- Closes the rear of a robot's shoulder joint, over its electronics. A fitter takes it off whenever the joint's lines are plugged or unplugged.
- Datum: the end face of the joint's cast barrel, 174 mm in outside diameter.
- A spigot of 168 mm stands 10 mm out of that face. It has three M3 threads, equally spaced, pointing inward 6.5 mm from the face and right through its wall. Their screws, M3 x 8, have a seal under the head.
- An O-ring of 168 x 2 mm lies round the spigot's root and must seal to IP54.
- Cables and an air line rise 14 mm above the face.
- Dust, wiping down and knocks from cartons.
- 200 a year.

PC-ABS takes knocks and moulds to a clean outside that needs no paint. Above the rim the wall is 2.7 to 2.9 mm. The cap is 174 mm across, flush with the barrel, and 33 mm high, so its roof clears the lines by 16 mm. The skirt has 1 degree of draft.

The seal needs the most care. A step 3 mm deep in the rim leaves about 1.6 mm between cap and spigot for the 2 mm cord, a squeeze of nearly a fifth. The rim opens by another 0.4 mm at its edge, so the cap slides over the ring without shaving it.

A greased O-ring holds a cap fast, so two notches 8 mm wide and 0.8 mm deep take a blade. They go only 0.5 mm into the rim. Cut right through, they would take away its whole lead-in, and a square edge there would stand 0.35 mm in the ring's way and could nick it. The 0.45 mm of rim left behind each notch keeps the lead-in whole and the blade off the ring. The blade's ledge is narrow, so it is twisted there, not driven in. The three 3.4 mm screw holes point sideways. Moulding them would take three side cores; at 200 a year I drill them afterwards.

The part in CadQuery (millimetres):

```python
"""Large cap."""

from math import radians, tan
import cadquery as cq

CLEARANCE = {2.5: 2.9, 3: 3.4, 4: 4.5, 5: 5.5, 6: 6.6, 8: 9, 10: 11, 12: 13.5}
CAP_R, CAP_HEIGHT, CAP_SKIRT, CAP_FACE = 87, 33, 22, 74  # radius at the rim, height, height of the skirt, radius of the flat face
CAP_STEP, CAP_LEAD, CAP_NOTCH = 3, (0.4, 0.8), (8, 0.8)  # in the rim: the step for the greased O-ring, its lead-in, two notches for a pry blade
CAP_NOTCH_IN = 0.5  # how far the notches go into the rim: they leave the lead-in whole
CAP_WALL = 3
CAP_SPIGOT = 10
CAP_SCREW_Z = 6.5
CAP_SCREW_ANGLE = 60


def cap_form(inside=False):
    """The outside of a cap, or the room in it, as a solid. The skirt has 1 degree of draft; the step in the rim takes the O-ring."""
    wall, top = 2.7 * inside, CAP_R - CAP_SKIRT * tan(radians(1))
    rim = [(CAP_R - 1.35 + CAP_LEAD[0], 0), (CAP_R - 1.35, CAP_LEAD[1]), (CAP_R - 1.4, CAP_STEP), (CAP_R - wall, CAP_STEP)] if inside else [(CAP_R, 0)]
    crown = (top - wall + 0.05 * inside, CAP_SKIRT - wall / 2)
    return (
        cq.Workplane("XZ")
        .polyline([(0, 0), *rim, crown, (CAP_FACE - wall / 2, CAP_HEIGHT - wall), (0, CAP_HEIGHT - wall)])
        .close()
        .revolve(360, (0, 0, 0), (0, 1, 0))
        .edges("%CIRCLE")
        .filter(lambda e: e.Center().z > CAP_SPIGOT)
        .fillet(4.5 - wall)
    )


def cap_notches():
    """What the two pry notches take from the rim."""
    width, height = CAP_NOTCH
    narrow = width / 2 - height / tan(radians(60))
    return (
        cq.Workplane("XZ")
        .polyline([(-width / 2, 0), (width / 2, 0), (narrow, height), (-narrow, height)])
        .close()
        .extrude(CAP_R + 1, both=True)
        .cut(cq.Workplane("XY").cylinder(2 * CAP_STEP, CAP_R - CAP_NOTCH_IN))
    )


p = cap_form().cut(cap_form(inside=True)).cut(cap_notches())

screw_hole = (
    cq.Workplane("YZ", origin=(CAP_R - CAP_WALL - 1, 0, CAP_SCREW_Z))
    .circle(CLEARANCE[3] / 2)
    .extrude(CAP_WALL + 2)
)
for k in range(3):
    p = p.cut(screw_hole.rotate((0, 0, 0), (0, 0, 1), CAP_SCREW_ANGLE + k * 120))

result = p
```
